Water and spent garnet fly up from the kerf beside a tank-cutting carriage, and this shield keeps them off its top, front and jet side; 300 are needed a year. From the carriage's middle on the wall (x forward, y toward the jet, z outward), it rests on two 18 mm spacers for M6, ending at y 89 (x ±49.5, z 96) and on the housing's front pad at x 115.5, where M5 threads lie at y −42 and −8, z 107, above a slide's foot that reaches z 96. It must clear the motor's cover, up to z 160, and any pipe that the carriage drives round and that fits under the housing's own arch (64 mm radius, crown at x 0, z 54.5), leave a control panel open from above (x −100 to −60, y −50 to 20), screen a cable gland that ends at x −182, y 31, and let fingers reach a 56 mm jack wheel centred at x 0, y 74, with its rim at z 38 to 46.

Three flat faces at right angles call for sheet metal. I cut one blank of 2 mm S355 by laser and fold it twice, so 300 a year need no tooling. Steel stands up to flying garnet better than aluminium, and powder coating keeps off rust. The price is about 95,000 mm² × 2 mm × 7.85 g/cm³ = 1.5 kg.

The side comes down to 5 mm above the wall and runs back to x −190, past the cable gland. Behind x −53.5 the roof narrows to a strip beyond y 42, which leaves the control panel open to hand and eye.

An arch of 64 mm radius is cut in the side, with its crown at z 54.5, as in the housing, so that a pipe passes under both. It clears the jack wheel's rim by 8.5 mm at the middle, and the wheel stands out 11 mm for the fingers.

The front ends at z 98, 2 mm above the slide's foot. Screw holes are 7.5 mm for M6 and 6.5 mm for M5, to take up the folds' errors.

The model, in OpenSCAD:

```openscad
// Splash shield.

$fn = 96;

LENGTH = 227;
WIDTH = 134;
END = LENGTH / 2;
SIDE = WIDTH / 2;
ARCH_R = 64;
ARCH_Z = 54.5;
PAD_X = END + 2;
HANDLE_X = 49.5;
HANDLE_Z = 96;
SHEET = 2;
SHEET_BEND = 2;
SHEET_CORNER_R = 2;
SHIELD_Z = 185;
SHIELD_Y = 91;
SHIELD_REAR = -190;
SHIELD_HEM_Z = 5;
SHIELD_LIP_Z = 98;
SHIELD_CUT_X = -53.5;
SHIELD_CUT_Y = 42;
SHIELD_CUT_R = 16;
SHIELD_TAIL_R = 20;
SHIELD_BENDS = [PAD_X - SHEET_BEND, SHIELD_Y - SHEET - SHEET_BEND];  // x and y at which the bends begin
SHIELD_SCREWS = [[-42, 107], [-8, 107]];  // [y, z]
SHIELD_SIDE_HOLE = 7.5;
SHIELD_FRONT_HOLE = 6.5;
BOTH = [-1, 1];

eps = 0.01;
front = SHIELD_BENDS[0];
side = SHIELD_BENDS[1];
outer = SHEET + SHEET_BEND;

function arc(centre, r, from, to, steps = 24) =
    [for (i = [0:steps]) let (a = from + (to - from) * i / steps)
        centre + r * [cos(a), sin(a)]];

// Places an (x, z) profile at y; it extrudes toward -y.
module across(y) {
    translate([0, y, 0]) rotate([90, 0, 0]) children();
}

// Places a (y, z) profile at x; it extrudes toward +x.
module along(x) {
    translate([x, 0, 0]) rotate([90, 0, 90]) children();
}

// Section of a bend, with short tabs that reach into the roof and the leg.
module bend(outside) {
    translate([outside - outer, SHIELD_Z - outer]) {
        intersection() {
            difference() {
                circle(outer);
                circle(SHEET_BEND);
            }
            square(outer);
        }
        translate([-eps, SHEET_BEND]) square([eps, SHEET]);
        translate([SHEET_BEND, -eps]) square([SHEET, eps]);
    }
}

// Face of one leg, less its children, with the corners at its foot rounded.
module leg(start, end, foot) {
    height = SHIELD_Z - outer - foot;
    intersection() {
        offset(r = SHEET_CORNER_R) offset(delta = -SHEET_CORNER_R)
            difference() {
                translate([start, foot])
                    square([end - start, height + 2 * SHEET_CORNER_R]);
                children();
            }
        translate([start - 1, foot - 1])
            square([end - start + 2, height + 1]);
    }
}

module roof() {
    translate([0, 0, SHIELD_Z - SHEET])
        linear_extrude(SHEET)
            polygon(concat(
                [[front, -SIDE], [front, side], [SHIELD_REAR, side]],
                arc([SHIELD_REAR + SHIELD_TAIL_R, SHIELD_CUT_Y + SHIELD_TAIL_R], SHIELD_TAIL_R, 180, 270),
                arc([SHIELD_CUT_X - SHIELD_CUT_R, SHIELD_CUT_Y - SHIELD_CUT_R], SHIELD_CUT_R, 90, 0),
                arc([SHIELD_CUT_X + SHEET_CORNER_R, -SIDE + SHEET_CORNER_R], SHEET_CORNER_R, 180, 270)
            ));
}

module side_leg() {
    along(SHIELD_REAR) linear_extrude(front - SHIELD_REAR) bend(SHIELD_Y);
    across(SHIELD_Y) linear_extrude(SHEET)
        leg(SHIELD_REAR, front, SHIELD_HEM_Z)
            translate([0, ARCH_Z - ARCH_R]) circle(ARCH_R, $fn = 256);  // arch over a pipe
}

module front_leg() {
    across(side) linear_extrude(side + SIDE) bend(PAD_X + SHEET);
    along(PAD_X) linear_extrude(SHEET)
        leg(-SIDE, side, SHIELD_LIP_Z);
}

difference() {
    union() {
        roof();
        side_leg();
        front_leg();
    }
    for (s = BOTH)
        across(SHIELD_Y + eps)
            translate([s * HANDLE_X, HANDLE_Z, 0])
                cylinder(d = SHIELD_SIDE_HOLE, h = SHEET + 2 * eps);
    for (p = SHIELD_SCREWS)
        along(PAD_X - eps)
            translate([p[0], p[1], 0])
                cylinder(d = SHIELD_FRONT_HOLE, h = SHEET + 2 * eps);
}
```
